This plate is one length of the cradle in a 50 t cart's deck, on which rolls and vessels lie. Measured from its lowest line, the bearing face has a radius of 1,640 mm and ends 820 mm to either side and 219.7 mm up, where it butts against 9.53 mm deck plates undercut at 30 degrees; a keel runs under the lowest line to within 300 mm of the upright plate at each end of the cart, and cross webs stand no more than 1,220 mm apart. A 6 m cradle is needed for each of 20 carts a year, from a cutting table of 2,500 by 1,250 mm, and any 1.2 m of it may carry 245 kN, spread over the curve by a large shell or on the lowest line by a small roll.

The cutting table decides the length. Unrolled, the arc is 1,724 mm long, so it has to lie along the table, and the piece can be up to 1,250 wide. Five plates of 1,200 make the 6 m, 100 a year.

A large shell presses with 245,000 / (1,200 × 1,640) = 0.124 MPa. The curve carries this mostly as tension, 0.124 × 1,640 / 12.7 = 16 MPa, which leaves S235 plenty for bending near the webs. A small roll bears directly over the keel. Near the cart's ends, the keel stops up to 300 mm short of the end plate. A 1.2 m roll that ends over this gap still has its middle at least 600 - 300 = 300 mm in over the keel, which bears it. A roll under 600 mm long can have its middle over the gap. Unless it reaches from the keel to the end plate, it would stand on bare plate, which I haven't sized for that, so it must lie further in. I use 12.7 mm plate for its stiffness between the supports and because it stands up to dropped loads.

The plate is laser cut flat and rolled to one radius. Its straight edges are radial, so they meet the undercut deck plates face to face, and the ends are square for butt welds that are ground flush. It has no holes, so nothing marks the load.

The model, in build123d:

```python
"""Trough plate."""

from functools import cache
from build123d import *

T13 = 12.7
LENGTH = 6000
TROUGH_R, TROUGH_HALF = 1640, 30
TROUGH_PLATES = 5


@cache
def make_trough_plate():
    length = LENGTH / TROUGH_PLATES
    with BuildPart() as plate:
        with BuildSketch(Plane.YZ):
            with BuildLine():
                face = CenterArc((0, TROUGH_R), TROUGH_R, -90 - TROUGH_HALF, 2 * TROUGH_HALF)
                back = CenterArc((0, TROUGH_R), TROUGH_R + T13, -90 - TROUGH_HALF, 2 * TROUGH_HALF)
                Line(face @ 0, back @ 0)
                Line(face @ 1, back @ 1)
            make_face()
        extrude(amount=length / 2, both=True)
    return plate.part


result = make_trough_plate()
```
